The wheel fork of a hand-wheeled field instrument swings on a fixed pin. The fork ends in a cross tube, and a bearing is wanted at each end of that tube. z = 0 is the tube's end face, and z points outward.

Requirements:
- Pin: 8 mm bright stainless bar, passing right through.
- Tube: steel, 12 mm bore, 16 mm outside.
- A fixed aluminium lug faces the tube end at z = 3. The fork must not rub on it, and should float sideways by less than 1 mm in all.
- Load: 690 N radial per bearing, shocks included.
- Motion: 14° of swing, by hand, a few times a day.
- Mud and dew; nobody will grease it.
- Four pieces a year.

A slow, dirty, ungreased joint suits acetal, which runs dry on stainless steel and doesn't corrode. At four a year the bush is turned from rod.

Its body is 12.1 mm across for the 12 mm bore, so it is pressed in and stays put. It reaches 15 mm into the tube, and its end is chamfered to start it. The bore is turned to 8.3 mm. Pressing closes it by about 0.1 mm, which leaves 0.2 mm on the pin and lets the fork swing freely with some grit about.

A flange 17 mm across and 2.6 mm thick covers the tube's end. It keeps steel off the lug and leaves 0.4 mm at each side, 0.8 mm in all. The flange is also trapped between tube and lug, so the bush can't work its way out.

The flange lies outside the tube, so its bore stays at 8.3 mm and the 15 mm inside the tube carry the load. The pressure there is 690 / (8 x 15) = 5.75 MPa, which is modest for acetal at this speed.

The model, in FreeCAD:

```python
"""Fork bush. Its flange is shut in between the tube's end and the lug."""

import FreeCAD as App
import Part
from FreeCAD import Vector

PLASTIC_PRESS = 0.1
BRACKET_HALF = 97
LUG_T = 10
PIVOT_D = 8
LUG_IN = BRACKET_HALF - LUG_T
FORK_TUBE_BORE = 12
FORK_TUBE_HALF = 84


def half_section(*points):
    """A turned outline from (diameter, z) corners."""
    corners = [Vector(d / 2, 0, z) for d, z in points]
    return Part.Face(Part.makePolygon(corners + corners[:1]))


d, bore, flange = FORK_TUBE_BORE + PLASTIC_PRESS, PIVOT_D + 0.3, LUG_IN - FORK_TUBE_HALF - 0.4
section = half_section((bore, -15), (d - 1, -15), (d, -14.5), (d, 0), (17, 0), (17, flange), (bore, flange))

result = section.revolve(Vector(0, 0, 0), Vector(0, 0, 1), 360)
Part.show(result)
```
